- Needed: the middle housing of a 60 mm square servo motor, 100,000 a year. It holds the stator and carries off its 25 W of heat.
- Datum: shaft axis, and distances behind the mounting face.
- Stator: steel ring 55.09 mm outside, from 16.5 to 41.5 mm. It enters from the rear and must stay tight at 100 °C.
- Front flange: ends at 6.5 mm; spigot 53.96 mm, to 10.5 mm.
- Rear bracket: starts at 53 mm; spigot 54.96 mm, from 50.5 mm.
- Four M3 tie screws pass at (16.5, 26.5) and its quarter turns.
- The machine's M4 screws, heads 7 mm, sit behind the flange's corners at (±24.75, ±24.75).
- On top: a board tab, 14 mm wide, rises at 46.7 to 47.9 mm. A lead cap takes M2.5 screws at ±12.5 across, 43 mm back; an earth screw, also M2.5, sits at −11.3, 34.7 mm back.

Nearly everything this housing needs runs straight through it, so it is a 6063-T6 extrusion, sawn to 46.5 mm. There is no draft to turn away, and aluminium conducts the heat.

The bore is 55.00 mm, 0.09 under the stator. Heating to 100 °C loses 11.7 × 10⁻⁶ × 55 × 80 = 0.05 mm, so 0.04 mm of grip remains. Nominal hoop stress is at most 70,000 × 0.09 / 55 = 115 MPa. Ahead of the stator the bore drops to 54 mm, and that step stops the ring at 16.5 mm.

The corners are cut back to 20 mm from the centre lines with a 6 mm radius, which clears the M4 heads by 0.7 mm. The 3.4 mm tie-screw holes keep 2 mm of metal to the bore.

An 18 mm notch, open to the rear, lets the board tab in. It starts at 43.5 mm, behind the stator, so the shrunk length stays a closed ring, pierced only by the earth screw's hole.

The part in CadQuery (millimetres):

```python
"""Frame."""

import cadquery as cq

FLANGE = 60
FLANGE_BACK = -6.5
TIES = [(16.5, 26.5), (26.5, -16.5), (-16.5, -26.5), (-26.5, 16.5)]
RELIEF, RELIEF_R, LOBE_R = 20, 6, 2.5
FRAME_END = -53
LEAD_IN = 0.5
CLEAR_M3 = 3.4
FRONT_BORE = 54
STATOR_D = 55
STACK_FRONT = -16.5
TAB_NOTCH_W, TAB_NOTCH_END, TAB_NOTCH_R = 18, -43.5, 3
CAP_SCREWS = [(12.5, 43), (-12.5, 43)]
EARTH_AT = (-11.3, 34.7)


def turned(profile):
    """Revolves (diameter, z) about z."""
    return cq.Workplane("XZ").polyline([(d / 2, z) for d, z in profile]).close().revolve(360, (0, 0, 0), (0, 1, 0))


MOTOR_TOP = cq.Plane(origin=(0, FLANGE / 2, 0), xDir=(1, 0, 0), normal=(0, 1, 0))  # sketch in (across, rearward), depth upward


def frame_block():
    """The 60 square with its corners relieved for the mounting screws."""
    length = FLANGE_BACK - FRAME_END
    base = cq.Workplane("XY", origin=(0, 0, FRAME_END))
    return (
        base.rect(FLANGE, 2 * RELIEF).extrude(length)
        .union(base.rect(2 * RELIEF, FLANGE).extrude(length))
        .edges("|Z and (not (>X or <X or >Y or <Y))").fillet(RELIEF_R)
        .edges("|Z and (>X or <X or >Y or <Y)").fillet(LOBE_R)
    )


def tab_notch():
    length = FLANGE + TAB_NOTCH_END
    return (
        cq.Workplane(MOTOR_TOP)
        .center(0, -TAB_NOTCH_END + length / 2)
        .rect(TAB_NOTCH_W, length)
        .extrude(-10)
        .edges("|Y").fillet(TAB_NOTCH_R)
    )


frame = frame_block().faces(">Z").workplane(origin=(0, 0, 0)).pushPoints(TIES).hole(CLEAR_M3)
frame = frame.cut(turned([
    (0, FLANGE_BACK), (FRONT_BORE + 2 * LEAD_IN, FLANGE_BACK), (FRONT_BORE, FLANGE_BACK - LEAD_IN), (FRONT_BORE, STACK_FRONT), (STATOR_D, STACK_FRONT),
    (STATOR_D, FRAME_END + LEAD_IN), (STATOR_D + 2 * LEAD_IN, FRAME_END), (0, FRAME_END),
]))  # the stator stops on the step
frame = frame.cut(tab_notch())
frame = frame.cut(cq.Workplane(MOTOR_TOP).pushPoints([*CAP_SCREWS, EARTH_AT]).circle(2.5 / 2).extrude(-10))

result = frame
```
